Close the back of a round floodlight, and carry the light by the same part. The lamp weighs about 0.6 kg, is 87 mm long, and works under 10 m of water.

The shell is 79 mm across outside. Its rear end has a smooth mouth, 74.2 in diameter and 2.5 deep, then an M74 x 1 internal thread. The first 50 mm inside are empty.

The lamp stands on a flat steel bar, 4 mm thick, that touches your part's back face. The bar covers it from 20 mm below the lamp's axis to 6 above. It has two 5.5 mm holes for M5 x 12 screws, 7 below the axis and 14 to each side. The lead comes in from behind through an M12 x 1.5 gland with a 15 mm hexagon.

The crew opens the lamp in the depot to reach its wiring. Sixty a year.

The part is a screwed lid, so the joint with the shell needs no fasteners of its own. The bar's two screws do come out when the lamp is opened. It is turned from 6061 and anodised black.

An 80 mm rim, 4 thick, stops against the shell. In front of it a 71.8 mm seat takes an O-ring 71 x 1.5, which the shell's smooth mouth squeezes to 1.2 mm. The M74 x 1 thread follows and stays dry behind the ring.

The lid is solid and 13 mm thick, because of the bar's screws. They reach 8 mm in, and their blind M5 holes end at 11.6 with the drill's point. So 1.4 mm stays closed, and water along a screw can't get into the lamp.

The gland's thread goes through 20 mm above the axis. Its hexagon then clears the bar's edge by more than 5 mm. The lamp is round, so it doesn't matter where the lid's thread stops. But the thread takes about six turns, and a lead clamped in the gland would be wrung in the little over 40 mm behind the lid. So to open or close the lamp, the crew slackens the gland's nut, has the lid off the bar, holds the shell still and turns the lid, while the lead slips in the gland. The nut is tightened again last, as it seals the lead.

The part in CadQuery (millimetres):

```python
"""Lamp cap."""

from math import radians, tan
import cadquery as cq

BOTH = (-1, 1)
COARSE = {5: 0.8}  # ISO 261
POINT = 0.5 / tan(radians(70))  # length of a 140 deg drill point, in diameters

LAMP_DROP = 37
LAMP_D = 80
LAMP_THREAD = 74
LAMP_BAR_Y = -44
LAMP_SCREW_X = 14
LAMP_GLAND_Y = 20
LAMP_CAP_T = 4
LAMP_CAP_L = 13

# bar screws
d, depth = 5, 9.2
core = d - COARSE[d]
core_depth = depth + 2 * COARSE[d]

cap = (
    cq.Workplane("XY")
    .circle(LAMP_D / 2)
    .extrude(LAMP_CAP_T)
    .faces("<Z")
    .edges()
    .chamfer(1)
)
groove = cq.Workplane("XY", origin=(0, 0, LAMP_CAP_T)).circle(71.8 / 2).extrude(2.2)
thread = (
    cq.Workplane("XY", origin=(0, 0, LAMP_CAP_T + 2.2))
    .circle(LAMP_THREAD / 2)
    .extrude(LAMP_CAP_L - LAMP_CAP_T - 2.2)
    .faces(">Z")
    .edges()
    .chamfer(0.7)
)
cap = cap.union(groove).union(thread)

# Threads stand at their major diameter, over the tap drill's deeper hole.
screw = (
    cq.Workplane("XZ")
    .polyline([
        (0, 0),
        (d / 2, 0),
        (d / 2, depth),
        (core / 2, depth),
        (core / 2, core_depth),
        (0, core_depth + POINT * core),
    ])
    .close()
    .revolve(360, (0, 0, 0), (0, 1, 0))
)
for e in BOTH:
    cap = cap.cut(screw.translate((e * LAMP_SCREW_X, LAMP_BAR_Y + LAMP_DROP, 0)))

# gland
gland = cq.Workplane("XY", origin=(0, LAMP_GLAND_Y, 0)).circle(12 / 2).extrude(LAMP_CAP_L)

result = cap.cut(gland)
```
